- A toy robot senses a hand before its chest by infrared. This part keeps the emitter's light from reaching the receiver beside it inside the robot.
- Datum: front face of the sensor board, its upright centreline and its lower edge.
- Emitter: keep clear a field 4.6 wide and 7 high, centred 5.9 mm to the robot's right and 11.6 up.
- Receiver: keep clear 8.2 x 7, centred 2.1 to the left and 11.6 up.
- The board is 1.2 thick, with two 1.4 mm holes for this part, 2.8 to the right, 7.45 and 15.75 up.
- A smoked, curved window faces the board. Its inner face is about 9 mm ahead at mid-height and leans forward by about 0.2 mm per mm of height. The board is screwed to it.
- A window post, 4.8 mm across at the board and slightly wider at the window, stands on the centreline, 3.5 up.
- Indoor use, no load. 60,000 a year.

Light leaks wherever a wall stops short, so the part has to fill the whole depth between board and window. I mould it in black ABS as one block with two open cells. The black must be carbon black, because some black dyes let infrared through. The wall between them is 1.6 mm at the board and the outer walls are 1.3 mm. The front follows the window's curve and ends 0.1 mm short of it, so the hood all but closes the path without pushing on the window.

The cells widen toward the window and the outside narrows, each by 0.6 degrees, so the part leaves its mould front to back.

Two 1.2 mm pegs enter the board's 1.4 mm holes. Their tapered tips pass 0.3 mm beyond the board, which helps to find the holes. No screw or glue is needed, because the board and the window trap the hood when they are screwed together. The lower wall clears the window's post by about 0.8 mm.

The part in build123d (millimetres):

```python
"""Sensor hood. It stands on the sensor board and ends 0.1 mm short of the window, so that hardly any light reaches the receiver without leaving the robot.

It is drawn where it stands in the robot, which looks along -y and has its left side at +x. The board's front face is y = -63,
its upright centreline x = 0 and its lower edge z = 129.5.
"""

import math
from functools import cache
from build123d import *

WALL = 2.0
RIB = 1.3
DRAFT, SHELL_DRAFT, RIB_DRAFT = 1.0, 1.5, 0.6
FAR = 42  # farther from the middle than the torso reaches
LIP_H = 1.4
LIP_IN = 1.1
UNDER = -LIP_H - 0.2  # x where half of an inner shape starts, just past the middle
TORSO = (
    (174, 140, 174, 142.5, 1.2, 0.56, 0.56, 0.5), (169, 137.5, 169, 144.5, 4, 0.58, 0.58, 0.5), (150, 134, 150, 148.5, 7.5, 0.62, 0.66, 0.55),
    (105, 126, 105, 156, 13, 0.62, 0.7, 0.58), (72, 118, 72, 160.5, 18.5, 0.62, 0.7, 0.58), (52, 112, 54, 163, 25, 0.65, 0.7, 0.56),
    (28, 106.5, 34, 168, 33.5, 0.7, 0.7, 0.53), (0, 104, 12, 174, 37.5, 0.75, 0.7, 0.5), (-28, 106.5, -10, 177.5, 36, 0.76, 0.69, 0.48),
    (-54, 113, -24, 180, 31.5, 0.75, 0.66, 0.46), (-71, 130, -34, 182, 27, 0.72, 0.63, 0.44), (-76, 152, -41, 184, 21.5, 0.7, 0.63, 0.46),
    (-80, 170, -47, 188, 17, 0.68, 0.63, 0.49), (-88, 182, -52, 193, 15.5, 0.65, 0.63, 0.5), (-97, 198, -55, 204, 15, 0.64, 0.62, 0.5))
WINDOW_BACK_Y = -55.5
BOARD_T = 1.2
CHEST_BOARD_Y = -63
HOOD_CELLS = [(-8.2, -3.6), (-2, 6.2)]
HOOD_Z = (137.6, 144.6)
HOOD_PEG_D = 1.2
SHIN_ROWS = [(22, -7, 38, 19.5, 5, 0.7, 0.5), (36, -10, 38, 20.5, 5.5, 0.7, 0.5), (48, -12.5, 37, 20.5, 5.5, 0.72, 0.5), (60, -15, 33, 19.5, 5.5, 0.74, 0.5),
             (72, -18, 26, 18, 5.5, 0.76, 0.5), (82, -21.5, 19, 18, 5, 0.78, 0.5), (91, -25.5, 14, 18.5, 4.5, 0.8, 0.5)]
SHIN = tuple((y0, z, y1, z, *rest) for z, y0, y1, *rest in SHIN_ROWS)


def faired(stations, count):
    """Stations at even steps, on curves through the given ones that never overshoot them."""
    steps = [math.dist(a[:5], b[:5]) for a, b in zip(stations, stations[1:])]
    rates = [[(v - u) / h for u, v in zip(a, b)] for a, b, h in zip(stations, stations[1:], steps)]
    slopes = [rates[0], *([2 * p * q / (p + q) if p * q > 0 else 0 for p, q in zip(a, b)] for a, b in zip(rates, rates[1:])), rates[-1]]
    out = []
    for i in range(count):
        s, k = i * sum(steps) / (count - 1), 0
        while k < len(steps) - 1 and s > steps[k]:
            s, k = s - steps[k], k + 1
        t, h = s / steps[k], steps[k]
        out.append([(1 + 2 * t) * (1 - t) ** 2 * a + t * (1 - t) ** 2 * h * p + t * t * (3 - 2 * t) * b + t * t * (t - 1) * h * q
                    for a, b, p, q in zip(stations[k], stations[k + 1], slopes[k], slopes[k + 1])])
    return out


def inset(stations, depth):
    """The stations moved in by depth, square to the surface, each with the draft that its two ends need."""
    rows = [(Vector(0, *s[0:2]), Vector(0, *s[2:4]), s[4]) for s in stations]
    out = []
    for k, ((a, b, half), (*_, full_a, full_b, mid)) in enumerate(zip(rows, stations)):
        (a0, b0, h0), (a1, b1, h1) = rows[max(k - 1, 0)], rows[min(k + 1, len(rows) - 1)]
        across = (b - a).normalized()
        inward = [Vector(1, 0, 0).cross(run).normalized() for run in (a1 - a0, b1 - b0)]
        inward = [n * math.copysign(1, way * n.dot(across)) for n, way in zip(inward, (1, -1))]
        run = (a1 - a0) * (1 - mid) + (b1 - b0) * mid
        run -= across * run.dot(across)
        swell = (h1 - h0) / run.length
        shift = (inward[0] * (1 - mid) + inward[1] * mid).dot(run.normalized()) * depth
        half += swell * shift - depth * math.hypot(1, swell)
        a, b = a + inward[0] * depth, b + inward[1] * depth
        if half > 0.8 and (b - a).dot(across) > 2:
            out.append((a, b, half, full_a, full_b, mid, [math.tan(math.radians(SHELL_DRAFT)) / max(abs(n.dot(across)), 0.3) for n in inward]))
    return out


def rounded_section(a, b, half, full_a, full_b, mid, lean, start):
    """Half a section from a over the widest line to b. Fullness 0.55 is an ellipse, 1 nearly square."""
    up, across, ridge = Vector(1, 0, 0), (b - a).normalized(), a + (b - a) * mid
    ends = [[end + (up + across * slope) * x for x in (start, full * half)] for end, slope, full in ((a, lean[0], full_a), (b, -lean[1], full_b))]
    crown = [ridge + (end - ridge) * min(full, 0.92) + up * half for end, full in ((a, full_a), (b, full_b))]
    return Edge.make_bspline([*ends[0], *crown, *ends[1][::-1]], [0, 0, 0, 0, 0.5, 0.5, 1, 1, 1, 1], 3)


def bevelled_section(a, b, half, bevel, full_b, mid, lean, start):
    """Half a section with a flat front at a, a bevel, a flat side and a round back at b."""
    up, across, deep = Vector(1, 0, 0), (b - a).normalized(), (b - a).length
    front = [(x, lean[0] * x) for x in (start, half / 3, half - bevel - 1, half - bevel)]
    side = [(half - bevel + 0.7, 1.4), (half - 0.7, bevel), (half, bevel + 0.8), (half, bevel + 2), (half, deep * mid), (half, deep * (mid + (1 - mid) * full_b))]
    back = [(x, deep - lean[1] * x) for x in (full_b * half, start)]
    return Edge.make_bspline([a + up * x + across * v for x, v in front + side + back], [0, 0, 0, *range(10), 9, 9, 9], 3)


@cache
def hull(stations, depth=0.0):
    """The half of a sculpted body on +x, depth under its skin. It ends on the middle plane, or runs on past it if depth is over LIP_IN."""
    end = 0 if depth <= LIP_IN else UNDER
    section = bevelled_section if stations is SHIN else rounded_section
    curves = [section(*row, end - 0.4) for row in inset(faired(stations, 2 * len(stations) + 2), depth)]
    with BuildPart() as body:
        add(Solid.make_loft([Wire([curve, Edge.make_line(curve @ 1, curve @ 0)]) for curve in curves]))
        split(bisect_by=Plane.YZ.offset(end))
    return body.part


def outline(corners, x=0.0, grow=0.0):
    """A side view through corners (y, z) or (y, z, radius) at x, grown all round."""
    points = [Vector(x, *c[:2]) for c in corners]
    sense = math.copysign(1, sum(p.cross(q).X for p, q in zip(points, points[1:] + points[:1])))
    runs = []
    for k, (corner, point) in enumerate(zip(corners, points)):
        into, out = (point - points[k - 1]).normalized(), (points[(k + 1) % len(points)] - point).normalized()
        normals = [way.cross(Vector(sense, 0, 0)) for way in (into, out)]
        point += (normals[0] + normals[1]) * (grow / (1 + into.dot(out)))
        radius = max(corner[2] + grow * math.copysign(1, sense * into.cross(out).X), 0.05) if len(corner) > 2 else 0
        turn = math.radians(into.get_angle(out)) / 2
        middle = point + (out - into).normalized() * radius * (1 / math.cos(turn) - 1) if radius else point
        runs.append((point - into * radius * math.tan(turn), middle, point + out * radius * math.tan(turn), radius))
    edges = []
    for (start, middle, end, radius), following in zip(runs, runs[1:] + runs[:1]):
        if radius:
            edges.append(Edge.make_three_point_arc(start, middle, end))
        edges.append(Edge.make_line(end, following[0]))
    return Wire(edges)


def prism(corners, x0, x1, draft=DRAFT, grow=0.0):
    """A side view drawn from x0, where it has its size, to x1; it narrows by the draft, or widens if that is negative."""
    return Solid.make_loft([outline(corners, x0, grow), outline(corners, x1, grow - abs(x1 - x0) * math.tan(math.radians(draft)))], ruled=True)


def box(y0, y1, z0, z1, radius=None):
    return [(y, z, radius) if radius else (y, z) for y, z in ((y0, z0), (y1, z0), (y1, z1), (y0, z1))]


def turned(profile, at):
    """A profile of (x, radius) revolved about the line along x through (y, z)."""
    return Solid.revolve(Face(Wire.make_polygon([(x, at[0] + 0.6 * r, at[1] + 0.8 * r) for x, r in profile])), 360, Axis((0, *at), (1, 0, 0)))


@cache
def chest(depth):
    """The front of the torso, both sides, depth under its skin."""
    with BuildPart() as both:
        add(hull(TORSO, depth))
        add(prism(box(-100, WINDOW_BACK_Y + 3, 105, 175), 0, FAR, 0), mode=Mode.INTERSECT)
        mirror(about=Plane.YZ)
    return both.part


HOOD_PEGS = [((HOOD_CELLS[0][1] + HOOD_CELLS[1][0]) / 2, z) for z in (HOOD_Z[0] - RIB / 2, HOOD_Z[1] + RIB / 2)]

board, depth = Plane((0, CHEST_BOARD_Y, 0), x_dir=(0, 1, 0), z_dir=(0, 0, 1)), 15

def from_front(corners):
    return [(-x, *rest) for x, *rest in corners]

with BuildPart() as hood:
    add(board * prism(from_front(box(HOOD_CELLS[0][0], HOOD_CELLS[1][1], *HOOD_Z, 0.5)), 0, -depth, RIB_DRAFT, grow=RIB))
    add(chest(WALL + 0.1), mode=Mode.INTERSECT)
    add([board * prism(from_front(box(*cell, *HOOD_Z, 0.5)), 1, -depth, -RIB_DRAFT) for cell in HOOD_CELLS], mode=Mode.SUBTRACT)
    r = HOOD_PEG_D / 2
    add([board * turned([(-0.5, 0), (-0.5, r), (BOARD_T, r), (BOARD_T + 0.3, r - 0.2), (BOARD_T + 0.3, 0)], at) for at in from_front(HOOD_PEGS)])

result = hood.part
```
